Design the centre of a two-row omniwheel. It joins two identical hexagonal plates to the axle and sets their spacing and angle. Measure from the inner face of the inner plate's web, which is 2.5 mm thick; the outer plate's web runs from 34 to 36.5 mm. Both have a 20 mm centre hole and three 4.5 mm holes on a 28 mm circle, for M4 x 10 screws put in from the outer sides. The plates must stand 30° apart. The axle's stub is 12 mm, with a 4 x 4 x 16 mm key centred at 12 mm, standing 1.5 mm proud, and it ends at 35.5 mm. A steel sleeve, 19 mm outside and 15.1 mm inside, presses on the inner end. An end screw with a 17 mm washer clamps the outer end, at 6.7 kN. Peak torque is 3.2 N m. Three a year.

Everything here is round and concentric, so the hub is turned from 6061-T6 bar. The keyway is then broached, and the screw holes are drilled in a jig.

A 38 mm body, 31.5 mm long, spaces the two webs. At each end a pilot of 19.96 mm centres a plate, and is as long as the web is thick. The hub is 36.5 mm long in all, so it stands 1 mm past the axle and the washer clamps the hub, not the stub.

The three M4 threads at one end are turned 30° from those at the other. That sets the stagger, and lets both plates be the same. With 10 mm screws through 2.5 mm webs, 7.5 mm of thread engages.

The sleeve bears on about 83 mm² once its edges are broken: 6.7 kN gives 80 MPa, well below the alloy's yield. The keyway, 1.8 mm deep, runs right through, as a broach needs.

The part in build123d (millimetres):

```python
"""Hub. The spacer between the plates, with a pilot for each, keyed to the axle."""

import math
from build123d import *

M4 = 4
M4_DEPTH = 10
LEAD_IN = 0.5
ROW_AT = (151, 185)  # from the robot's centre to the inner and the outer row
STAGGER = 30
PLATE_WEB = 2.5
HUB_PILOT, HUB_PCD, HUB_SCREW_WAY = 20, 28, 90
HUB_D, HUB_BORE = 38, 12
HUB_PILOT_D = HUB_PILOT - 0.04
HUB_SPACER = ROW_AT[1] - ROW_AT[0] - PLATE_WEB
HUB_L = HUB_SPACER + 2 * PLATE_WEB
KEY_W = 4
KEYWAY = 1.8
ON = (Align.CENTER, Align.CENTER, Align.MIN)
FLIP = Rot(180, 0, 0)


def turned(x, y, angle):
    """The point x, y turned about the origin."""
    c, s = math.cos(math.radians(angle)), math.sin(math.radians(angle))
    return x * c - y * s, x * s + y * c


HUB_SCREWS = [[turned(HUB_PCD / 2, 0, HUB_SCREW_WAY + turn + 120 * k) for k in range(3)] for turn in (STAGGER, 0)]  # inner, outer

with BuildPart() as hub:
    Cylinder(HUB_PILOT_D / 2, HUB_L, align=ON)
    with Locations((0, 0, PLATE_WEB)):
        Cylinder(HUB_D / 2, HUB_SPACER, align=ON)
    Hole(HUB_BORE / 2)
    rims = hub.edges().filter_by(GeomType.CIRCLE)
    chamfer(rims.group_by(Axis.Z)[0] + rims.group_by(Axis.Z)[-1] + rims.filter_by(lambda e: e.radius > HUB_PILOT / 2), LEAD_IN)
    Box(HUB_BORE / 2 + KEYWAY, KEY_W, HUB_L, align=(Align.MIN, Align.CENTER, Align.MIN), mode=Mode.SUBTRACT)
    with Locations(*[Pos(x, y, PLATE_WEB) * FLIP for x, y in HUB_SCREWS[0]], *[Pos(x, y, PLATE_WEB + HUB_SPACER) for x, y in HUB_SCREWS[1]]):
        Hole(M4 / 2, M4_DEPTH)

result = hub.part
```
